This is the drive end of a sealed servomotor. It carries the front bearing and the shaft seal, and it is the face customers bolt to. Datum: mounting face on the shaft axis, z toward the rear.

- Customer: pilot 110 mm, 3 mm high; four 10 mm holes on a 145 mm circle, on the diagonals.
- Seal 24 x 35 x 7, front at z 1. Bearing 25 x 47 x 12, front at z 12, with a wave spring needing 2 mm before it.
- Motor tube: joint at z 16, bore 93 mm, O-ring of 1.5 mm cord. A 3 mm dowel at (49.5, 26.5) stands 3.5 mm out of it.
- Four M5 tie bolts on a 106 mm circle, on the diagonals, reach forward to z 8.5.

The bearing brings 650 N radially, the spring 130 N axially. The stator reacts 10 N m. Coolant mist, IP65. We build 3,000 a year.

Seats, pilot and bosses all grow from one thin web, a shape that suits die casting in A380 at 3,000 a year.

The flange is 120 mm square and 16 mm thick, but hollowed from the front to a 5 mm web with eight 3 mm ribs. That keeps the metal even and ties the bearing hub to the rim. Corner pockets do the same around the 17 mm screw bosses. Draft is 1° outside and 2° in the hollows.

The hub is 56 mm across, leaving 4.5 mm around the bearing. A 2 mm step between seal and bearing backs the wave spring.

The spigot is 92.92 mm, 6 mm long, with a groove that squeezes the O-ring by 23 %. It is turned in one chucking with the bearing seat, so the rotor runs true in the tube; pilot and seal seat are then turned from the spigot.

The tie bolts get 7.5 mm of thread in blind holes, so nothing leaks in through the threads. They stand outside the O-ring, where mist can creep in at the joint, so their heads need sealing washers. The dowel hole is 3.1 mm, for an easy fit.

CAD program (CadQuery, mm):

```python
"""Front shield."""

from math import cos, radians, sin, tan
import cadquery as cq

BOLT_CIRCLE = 145
BOLT_HOLE = 10
PILOT_D, PILOT_H = 110, 3
LEAD_IN = 0.5
FLANGE, FLANGE_T, FLANGE_R, FLANGE_DRAFT = 120, 16, 9, 1
CORE_DRAFT, CAST_R = 2, 1
RECESS_D, RECESS_FLOOR = 106, 11
FRONT_HUB_D, FRONT_HUB_FROM, FRONT_HUB_TO = 56, 5, 24.5
SEAL_D, SEAL_W, SEAL_AT, SEAL_BOSS_D, SHAFT_HOLE = 35, 7, 1, 44, 28  # the seal's front lies 1 mm behind the mounting face
RIB_T, RIBS, TIE_BOSS_D, BOLT_BOSS_D = 3, 8, 9.5, 17
POCKET_WALL, POCKET_FROM, POCKET_FLOOR, POCKET_R = 2.8, 14, 10.2, 1
FRONT_REGISTER = 93
SPIGOT_PLAY = 0.08
SPIGOT_L = 6
SPIGOT_WALL = 4
GROOVE_W = 2.15
GROOVE_DEPTH = 1.15
GROOVE_FROM = 1.5
TIE_CIRCLE = 106
TIE = 5
TIE_TAP = 9.5
TIE_DRILL = 12
DOWEL_XY = (49.5, 26.5)
DOWEL_HOLE = 3.1
DOWEL_HOLE_L = 4
FRONT_BEARING, FRONT_BEARING_AT = (25, 47, 12, 32), 12
SPRING_ROOM = 2
DIAGONALS = (45, 135, 225, 315)


def polar(r, angle):
    return r * cos(radians(angle)), r * sin(radians(angle))


def slope(length, angle):
    return length * tan(radians(angle))


BOLT_XY = [polar(BOLT_CIRCLE / 2, a) for a in DIAGONALS]
TIE_XY = [polar(TIE_CIRCLE / 2, a) for a in DIAGONALS]


def outline(points):
    """A face through points; a third number rounds that corner."""
    face = cq.Sketch().polygon([p[:2] for p in points + points[:1]])
    for x, y, r in (p for p in points if len(p) > 2):
        face = face.vertices(cq.selectors.NearestToPointSelector((x, y, 0))).fillet(r).reset()
    return face


def round_piece(points):
    """The round piece with this (r, z) outline."""
    return cq.Workplane("XZ").placeSketch(outline(points)).revolve(360, (0, 0, 0), (0, 1, 0))


def rounded_square(size, r):
    return cq.Sketch().rect(size, size).vertices().fillet(r).reset()


def spigot_points(register):
    """(r, height over the joint face) along a spigot's outside, with its O-ring groove."""
    r, root = (register - SPIGOT_PLAY) / 2, register / 2 - GROOVE_DEPTH
    return [(r, 0), (r, GROOVE_FROM), (root, GROOVE_FROM), (root, GROOVE_FROM + GROOVE_W), (r, GROOVE_FROM + GROOVE_W),
            (r, SPIGOT_L - LEAD_IN), (r - LEAD_IN, SPIGOT_L)]


def front_shield_blank():
    """The die casting without its bores."""
    pilot_r, hub_r, boss_r = PILOT_D / 2, FRONT_HUB_D / 2, SEAL_BOSS_D / 2
    inside = FRONT_REGISTER / 2 - SPIGOT_WALL
    tip = FLANGE_T + SPIGOT_L
    hub_base_r = hub_r + slope(FRONT_HUB_TO - FLANGE_T, CORE_DRAFT)

    rib_h = RECESS_FLOOR - FRONT_HUB_FROM - CAST_R
    ribs = (
        cq.Workplane("XY", origin=(0, 0, RECESS_FLOOR))
        .polarArray((hub_r + RECESS_D / 2) / 2, 0, 360, RIBS)
        .rect(RECESS_D / 2 - hub_r + 2 * RIB_T, RIB_T + 2 * slope(rib_h, CORE_DRAFT))
        .extrude(-rib_h, taper=CORE_DRAFT)
    )
    tie_boss = cq.Solid.makeCone(TIE_BOSS_D / 2, TIE_BOSS_D / 2 + slope(RECESS_FLOOR, CORE_DRAFT), RECESS_FLOOR)
    tie_bosses = cq.Workplane("XY").pushPoints(TIE_XY).eachpoint(lambda loc: tie_boss.moved(loc), True)
    recess = (
        round_piece([
            (RECESS_D / 2 + slope(1, CORE_DRAFT), -PILOT_H - 1), (RECESS_D / 2 - slope(PILOT_H + RECESS_FLOOR, CORE_DRAFT), RECESS_FLOOR, CAST_R),
            (hub_r + slope(RECESS_FLOOR - FRONT_HUB_FROM, CORE_DRAFT), RECESS_FLOOR, CAST_R), (hub_r, FRONT_HUB_FROM, CAST_R),
            (boss_r + slope(FRONT_HUB_FROM - SEAL_AT, CORE_DRAFT), FRONT_HUB_FROM, CAST_R), (boss_r, SEAL_AT), (0, SEAL_AT), (0, -PILOT_H - 1)])
        .cut(ribs)
        .cut(tie_bosses)
    )

    flange = (
        cq.Workplane("XY", origin=(0, 0, FLANGE_T))
        .placeSketch(rounded_square(FLANGE, FLANGE_R))
        .extrude(-FLANGE_T, taper=FLANGE_DRAFT)
    )
    pilot = round_piece([(0, 0), (pilot_r, 0), (pilot_r, LEAD_IN - PILOT_H), (pilot_r - LEAD_IN, -PILOT_H), (0, -PILOT_H)])
    spigot = round_piece([(0, FLANGE_T), *[(r, FLANGE_T + h) for r, h in spigot_points(FRONT_REGISTER)], (0, tip)])
    top = FRONT_HUB_TO + 1
    channel = round_piece([
        (inside + slope(top - FLANGE_T, CORE_DRAFT), top), (inside, FLANGE_T, CAST_R),
        (hub_base_r, FLANGE_T, CAST_R), (hub_r - slope(1, CORE_DRAFT), top)])
    hub = cq.Workplane(obj=cq.Solid.makeCone(hub_base_r, hub_r, FRONT_HUB_TO - FLANGE_T, cq.Vector(0, 0, FLANGE_T)))

    pocket_outlines = (
        rounded_square(FLANGE - 2 * POCKET_WALL, FLANGE_R)
        .circle(RECESS_D / 2 + POCKET_WALL, mode="s")
        .rect(FLANGE, 2 * POCKET_FROM, mode="s")
        .rect(2 * POCKET_FROM, FLANGE, mode="s")
        .push(BOLT_XY).circle(BOLT_BOSS_D / 2, mode="s").reset()
        .push(TIE_XY).circle(TIE_BOSS_D / 2, mode="s").reset()
        .clean()
        .vertices().fillet(POCKET_R).reset()
    )
    pockets = (
        cq.Workplane("XY", origin=(0, 0, -1))
        .placeSketch(pocket_outlines)
        .extrude(POCKET_FLOOR + 1, taper=CORE_DRAFT)
    )
    return flange.union(pilot).union(spigot).cut(channel).union(hub).cut(recess).cut(pockets)


seal_r, seat_r, floor = SEAL_D / 2, FRONT_BEARING[1] / 2, FRONT_BEARING_AT - SPRING_ROOM
bore = round_piece([
    (0, SEAL_AT), (seal_r + LEAD_IN, SEAL_AT), (seal_r, SEAL_AT + LEAD_IN), (seal_r, SEAL_AT + SEAL_W), (SHAFT_HOLE / 2, SEAL_AT + SEAL_W),
    (SHAFT_HOLE / 2, floor), (seat_r, floor), (seat_r, FRONT_HUB_TO - LEAD_IN), (seat_r + LEAD_IN, FRONT_HUB_TO), (0, FRONT_HUB_TO)])

result = (
    front_shield_blank()
    .cut(bore)
    .copyWorkplane(cq.Workplane("XY", origin=(0, 0, FLANGE_T)))
    .pushPoints(BOLT_XY).hole(BOLT_HOLE)
    .pushPoints(TIE_XY).hole(TIE, TIE_TAP)
    .pushPoints(TIE_XY).hole(4.2, TIE_DRILL)
    .pushPoints([DOWEL_XY]).hole(DOWEL_HOLE, DOWEL_HOLE_L)
)
```
